The floor of a pool robot's lift-out dirt basket lets water in from below, holds 1 kg of wet dirt when the basket is lifted, and swings down by hand to empty it. In mm from the middle (x), front axle (y) and floor (z), it closes the basket's foot at z 26 (x ±108, y 114 to 246), hinges on 3 mm pins at y 108, z 30 beside basket lugs at x ±66 to 70, and is held by a 12 mm wide tooth that stands 1.9 mm out of the rear wall at z 44. A chassis collar, 154.4 x 29.4 mm, rises to z 29 round the intake at (0, 156); two springs, 14 mm across, push up at (±85, 205) with their tops at z 42; a 1.5 mm rubber flap for the inlet has 2.5 mm holes at x ±20 and ±60, y 132, and push-on washers for 3 mm. It needs chlorine resistance; 60,000 a year.

PP suits both the pool water and the catch, which has to bend each time the basket is emptied.

The door is a 2 mm plate with a low rim outside the basket's foot. A throat fits over the chassis collar with 0.7 mm of room on each side and rises to z 70, so dirt lies round it and not on the flap. The flap's pegs taper to 3 mm at the top, where the washers grip.

Two cups let the springs reach up to z 42 inside the basket's height, which leaves them room for a long, soft coil.

The catch is a tongue 20 mm wide and 2.2 mm thick with a window for the tooth. It bends 1.7 mm over about 20 mm: 1.5 × 2.2 × 1.7 / 20² = 1.4 %, well within PP's reach. Its end runs on to z 72, past the edge at z 60 where the window in the basket's rear wall begins, so that a fingertip can hook it: the filter's mesh lies 9 mm behind it there, on either side of the panel's middle rib. A tongue that stopped at z 58 would lie 0.35 mm off the closed wall, and no finger would get behind it.

Slides in the mould form the window and the hinge holes.

A rib 3.7 mm wide and 5 mm deep runs under each hinge lug and the plate, back to the throat's front wall at y 139. At 90° the lugs' heels stop the door against the basket's front wall, and without the ribs each lug would hang on the plate by a neck 3.8 mm wide and 1.9 mm thick. A push of only 1 N on the free edge, 138 mm from the pins, would then give each neck 1 × 138 / 2 / (3.8 × 1.9² / 6) = 30 MPa, about PP's yield stress, and the door's own fall on to the stop could bend them. The rib makes the neck 6.9 mm deep and 13 times as strong, and stays 2 mm above the chassis floor at z 17.

CAD program (build123d, mm):

```python
"""Basket door."""

import math
from build123d import *

DRAFT = 0.6  # degrees, on hidden walls, ribs and bosses
SMALL_PIN = 3
PP_SMALL_PIN = SMALL_PIN - 0.08
INTAKE_Y, INTAKE_LONG, INTAKE_WIDE = 156, 150, 25
SPRINGS = [(-85, 205), (85, 205)]
SPRING_D = 14
SPRING_TOP = 42
BASKET_HALF = 110
BASKET_FRONT = 112
BASKET_REAR = 248
BASKET_LOW = 26
DOOR_HINGE_X, DOOR_HINGE_Y, DOOR_HINGE_Z, CATCH_Z, THROAT_Z = 70, 108, 30, 44, 70
FLAP_PEGS = [(x, INTAKE_Y - 24) for x in (-60, -20, 20, 60)]
LINER_Z = 203


def tan(degrees):
    return math.tan(math.radians(degrees))


def level(z, x=0, y=0):
    """The horizontal plane through a point."""
    return Plane(origin=(x, y, z), x_dir=(1, 0, 0), z_dir=(0, 0, 1))


def across(x, y=0, z=0):
    """The plane square to the axles through a point; a sketch on it is in y and z."""
    return Plane(origin=(x, y, z), x_dir=(0, 1, 0), z_dir=(1, 0, 0))


def along(y, x=0, z=0):
    """The plane square to the way of travel through a point; a sketch on it is in x and z, and it faces forward."""
    return Plane(origin=(x, y, z), x_dir=(1, 0, 0), z_dir=(0, -1, 0))


def rect(x0, x1, y0, y1, radius=0):
    return [(x0, y0, radius), (x1, y0, radius), (x1, y1, radius), (x0, y1, radius)]


def outline(corners, inset=0.0):
    """A closed wire through corners (x, y) or (x, y, radius), moved inward by inset."""
    spots = [Vector(*c[:2]) for c in corners]
    turn = math.copysign(1, sum(a.cross(b).Z for a, b in zip(spots, spots[1:] + spots[:1])))
    bends = []
    for k, corner in enumerate(corners):
        come, go = (spots[k] - spots[k - 1]).normalized(), (spots[(k + 1) % len(spots)] - spots[k]).normalized()
        tip = spots[k] + Vector(0, 0, turn).cross(come + go) * (inset / (1 + come.dot(go)))
        radius = max(corner[2] - inset * math.copysign(1, turn * come.cross(go).Z), 0.3) if len(corner) > 2 and corner[2] else 0
        half = math.acos(max(-1, min(1, come.dot(go)))) / 2
        reach = radius * math.tan(half)
        bends.append([tip - come * reach, tip + (go - come).normalized() * radius * (1 / math.cos(half) - 1), tip + go * reach] if radius else [tip])
    edges = []
    for bend, following in zip(bends, bends[1:] + bends[:1]):
        edges += [Edge.make_three_point_arc(*bend)] if len(bend) > 1 else []
        edges.append(Edge.make_line(bend[-1], following[0]))
    return Wire(edges)


def tapered(wire_at, plane, height, draft=DRAFT):
    """The outline wire_at(inset) drawn from the plane over height; a positive draft narrows it on the way."""
    if not draft:
        return Solid.extrude(Face(plane * wire_at(0)), plane.z_dir * height)
    return Solid.make_loft([plane * wire_at(0), plane.offset(height) * wire_at(abs(height) * tan(draft))], ruled=True)


def prism(corners, plane, height, draft=DRAFT, inset=0.0):
    return tapered(lambda more: outline(corners, inset + more), plane, height, draft)


def turned(profile, plane=Plane.XY):
    """The profile (radius, height) revolved about the plane's normal."""
    return Solid.revolve(Face(plane * (Plane.XZ * outline(profile))), 360, Axis(plane.origin, plane.z_dir))


def peg(diameter, plane, height, draft=DRAFT):
    return turned([(0, 0), (diameter / 2, 0), (diameter / 2 - abs(height) * tan(draft), height), (0, height)], plane)


def fin(profile, x, thick, top, way=-1):
    """A plate at x with that profile in y and z: thick at the height top, and thicker by the draft below it (way -1) or above it (way 1)."""
    return prism(profile, across(x - 10), 20, 0) & prism(rect(x - thick / 2, x + thick / 2, -100, 400), level(top), way * 90, -0.5)


def cut(*tools):
    add(list(tools), mode=Mode.SUBTRACT)


def mirror_of(body):
    return body.mirror(Plane.YZ)


def with_mirror(*bodies):
    return [*bodies, *map(mirror_of, bodies)]


def basket_inset(z):
    """How far the frame's walls have leant in at that height."""
    return (LINER_Z - z) * tan(DRAFT)


def basket_plan():
    return rect(-BASKET_HALF, BASKET_HALF, BASKET_FRONT, BASKET_REAR, 4)


def throat(inset):
    slot = rect(-INTAKE_LONG / 2, INTAKE_LONG / 2, INTAKE_Y - INTAKE_WIDE / 2, INTAKE_Y + INTAKE_WIDE / 2, 3)
    return prism(slot, level(BASKET_LOW - 2 - inset), THROAT_Z - BASKET_LOW + 2 + 2 * inset, DRAFT, inset - 4.8)


def spring_cup(at, inset):
    return peg(SPRING_D + 6 - 2 * inset, level(SPRING_TOP + 2 - inset, *at), BASKET_LOW - SPRING_TOP - 4, -3)


under, lean, back = BASKET_LOW - 2, basket_inset(BASKET_LOW), BASKET_REAR - basket_inset(CATCH_Z) + 0.2
heel = BASKET_FRONT + basket_inset(DOOR_HINGE_Z + 4) - DOOR_HINGE_Y
lug = [(DOOR_HINGE_Y - 4, under), (BASKET_FRONT + 4, under), (BASKET_FRONT + 4, BASKET_LOW - 0.1), (DOOR_HINGE_Y + 3.5, BASKET_LOW - 0.1), (DOOR_HINGE_Y + 3.4, DOOR_HINGE_Z + 3.6, 3), (DOOR_HINGE_Y - 3.8, DOOR_HINGE_Z + heel)]
rib = [(DOOR_HINGE_Y - 3.5, under + 1), (DOOR_HINGE_Y - 3, under - 5), (INTAKE_Y - 17, under - 5), (INTAKE_Y - 16, under + 1)]  # stiffens the lug's neck, from the lug back to the throat
with BuildPart() as door:
    add(prism(basket_plan(), level(under), 9, DRAFT, lean - 2.4))
    cut(prism(basket_plan(), level(BASKET_LOW), 9, -1, lean - 0.3), prism(rect(-120, 120, 100, BASKET_FRONT + 12), level(BASKET_LOW), 10, 0), prism(rect(-120, 120, 100, BASKET_FRONT + lean + 0.5), level(under - 1), 12, 0),
        prism(rect(-12, 12, BASKET_REAR - 6, BASKET_REAR + 6), level(BASKET_LOW), 10, 0))
    add([throat(0), *(spring_cup(at, 0) for at in SPRINGS), *with_mirror(fin(lug, DOOR_HINGE_X + 2, 3.6, DOOR_HINGE_Z + 7), fin(rib, DOOR_HINGE_X + 2, 3.6, under - 5, 1)),
         prism(rect(-10, 10, back, back + 2.2), level(under), CATCH_Z + 28 - under, 0.5)])  # the catch ends in front of the basket's window, where a fingertip hooks it
    add([peg(4, level(under + 1, *at), THROAT_Z + 4 - under) for at in FLAP_PEGS] + [prism(rect(x - 1.2, x + 1.2, y, y + 8.4), level(under + 1), THROAT_Z - under - 1) for x, y in FLAP_PEGS])
    cut(throat(2), *(spring_cup(at, 2) for at in SPRINGS), prism(rect(-6.5, 6.5, CATCH_Z - 4, CATCH_Z + 2.9), along(back + 4), 5, 0), peg(PP_SMALL_PIN, across(-80, DOOR_HINGE_Y, DOOR_HINGE_Z), 160, 0))

result = door.part
```
